- **Job:** returns a thumb lever on a flute after each press.
- **Datum:** the centre of an M1.6 screw on the lever's underside, where this part is fastened. The seat is 3.2 mm wide, and 4 mm long along the lever.
- **Lever:** it rocks by 4.6° about an axis 18 mm from the datum.
- **Track:** a smooth metal surface on the body, about 4.1 mm below the seat, from 9 to 15.5 mm from the datum toward the axis. Across the lever it is round, with a radius of 10.5 mm and its crown midway between this lever and the one alongside. The spring pushes on it and slides a little with each stroke.
- **Force on the track:** about 1 N at rest, and no more than 3 N when pressed.
- **Room:** a second lever with the same fittings lies alongside, 3.6 mm from centre to centre.
- **Environment:** breath and sweat; many thousands of strokes.
- **Need:** 2,000 a year.

A leaf screwed to the lever and sliding on the track needs only one fastening. It is laser cut from 0.3 mm stainless spring strip (301), which doesn't rust, and then bent.

The eye is 3.2 mm across, as wide as its seat, and leaves 0.4 mm to the one alongside. Its hole is 1.7 mm for the screw. Beyond the eye the strip narrows to 2 mm, lies flat until 2.5 mm from the screw's centre, then slopes away at 22° for 9.5 mm. That brings its heel 12.5 mm from the screw, near the middle of the track, and 4.1 mm below the seat.

The end turns up again through a round heel of 1.8 mm radius, which keeps the cut end off the track. But the leaf lies to one side of the track's crown, so the heel bears on its inner long edge. As drawn, that edge is sharp and would score the track: both long edges must be rounded to about 0.1 mm at the heel before fitting, as the same spring serves either lever.

The seat ends 2 mm from the screw's centre, so the heel stands 10.5 mm beyond it. With the slope, the leaf's rate is about 2.1 N/mm. Half a millimetre of extra set, bent in before fitting, gives about 1 N at rest and 2 N when pressed.

The model, in FreeCAD:

```python
"""Flat spring, drawn as it lies at rest on the track, without its extra set.

The origin is the screw's centre on the seat. +X runs toward the lever's axis and +Z
down to the track, so the spring is drawn upside down. Its toe is turned back toward
the seat, so that it slides on a round heel.
"""

import math

import FreeCAD as App
import Part
from FreeCAD import Vector

SCREW_HOLE = 1.7
LEAF_T = 0.3
LEAF_W = 2
LEAF_EYE = 3.2
LEAF_ROOT = 2.5
LEAF_L = 9.5
LEAF_TOE = 0.8
LEAF_ANGLE = 22
LEAF_R = 1.5

sin_a = math.sin(math.radians(LEAF_ANGLE))
cos_a = math.cos(math.radians(LEAF_ANGLE))
outer_r = LEAF_R + LEAF_T

# Directions square to the leaf, to the middle of the root bend and to the toe
leaf_up = Vector(-sin_a, 0, cos_a)
bend_up = Vector(
    -math.sin(math.radians(LEAF_ANGLE / 2)), 0, math.cos(math.radians(LEAF_ANGLE / 2))
)
toe_up = Vector(sin_a, 0, cos_a)

# Centres of the root bend and of the heel
side_y = -LEAF_EYE / 2
root = Vector(LEAF_ROOT, side_y, outer_r)
heel = root - leaf_up * (outer_r + LEAF_R) + Vector(cos_a, 0, sin_a) * LEAF_L
toe = Vector(cos_a, 0, -sin_a) * LEAF_TOE

p1 = Vector(-LEAF_EYE / 2, side_y, 0)
p2 = Vector(LEAF_ROOT, side_y, 0)
p3 = root - leaf_up * outer_r
p4 = heel + leaf_up * LEAF_R
p5 = heel + toe_up * LEAF_R
p6 = p5 + toe
p7 = heel + toe_up * outer_r + toe
p8 = heel + toe_up * outer_r
p9 = heel + leaf_up * outer_r
p10 = root - leaf_up * LEAF_R
p11 = Vector(LEAF_ROOT, side_y, LEAF_T)
p12 = Vector(-LEAF_EYE / 2, side_y, LEAF_T)

profile = Part.Wire([
    Part.LineSegment(p1, p2).toShape(),
    Part.Arc(p2, root - bend_up * outer_r, p3).toShape(),
    Part.LineSegment(p3, p4).toShape(),
    Part.Arc(p4, heel + Vector(0, 0, LEAF_R), p5).toShape(),
    Part.LineSegment(p5, p6).toShape(),
    Part.LineSegment(p6, p7).toShape(),
    Part.LineSegment(p7, p8).toShape(),
    Part.Arc(p8, heel + Vector(0, 0, outer_r), p9).toShape(),
    Part.LineSegment(p9, p10).toShape(),
    Part.Arc(p10, root - bend_up * LEAF_R, p11).toShape(),
    Part.LineSegment(p11, p12).toShape(),
    Part.LineSegment(p12, p1).toShape(),
])
leaf = Part.Face(profile).extrude(Vector(0, LEAF_EYE, 0))

outline = (
    Part.makeCylinder(LEAF_EYE / 2, LEAF_L)
    .fuse(Part.makeBox(2 * LEAF_L, LEAF_W, LEAF_L, Vector(0, -LEAF_W / 2, 0)))
    .cut(Part.makeCylinder(SCREW_HOLE / 2, LEAF_L))
    .removeSplitter()
)

result = leaf.common(outline).removeSplitter()
Part.show(result)
```
